Each machine has four shaft bearing units, and each needs something to keep its bearings in: 8,000 a year, one design for all.

Datum is the housing's outer end face, 50 mm in diameter. The bearings end flush with it. Two units hold bearings of 28 mm outside diameter, two of 26 mm. Through the middle turns a spacer ring of 17 or 15 mm, which must not be touched; nor may the bearings' inner rings.

Three M4 screws on a 42 mm circle, 120° apart, pass through the housing into the plate behind; their button heads are 2.2 mm high. A gear turns 5 mm in front of the datum.

The gears are straight-toothed, so the only thrust comes from pushing a rotor home by hand, about 50 N. The place is dry, but next to steam.

Five millimetres to the gear must hold this part, the screw heads and some air. At 1 mm thick, plus 2.2 mm of head, 1.8 mm stays free. With 50 N shared by three screws close to the bearing, 1 mm is ample.

So it is a flat ring, laser cut from stainless steel 304, which needs no coating next to steam. Tumbling takes off the burr.

The 22 mm bore serves both bearing sizes. It overlaps the larger one's edge by 3 mm and the smaller one's by 2 mm, and it clears the larger spacer by 2.5 mm all round. The outside is 52 mm, so it covers the housing's face.

Three 4.5 mm holes let the housing's own screws clamp it, so it adds no fasteners. It has no front or back, and cannot go on the wrong way round.

CAD program (build123d, mm):

```python
"""Retainer."""

from math import cos, radians, sin
from build123d import *

def polar(centre, radius, angle):
    return centre[0] + radius * cos(radians(angle)), centre[1] + radius * sin(radians(angle))


HOUSING_FLANGE = 50
HOUSING_PCD = 42
RETAINER_T = 1
HOUSING_HOLES = [polar((0, 0), HOUSING_PCD / 2, a) for a in (90, 210, 330)]

with BuildPart() as retainer:
    with BuildSketch():
        Circle(HOUSING_FLANGE / 2 + 1)
        Circle(11, mode=Mode.SUBTRACT)
        with Locations(*HOUSING_HOLES):
            Circle(2.25, mode=Mode.SUBTRACT)
    extrude(amount=RETAINER_T)

result = retainer.part
```
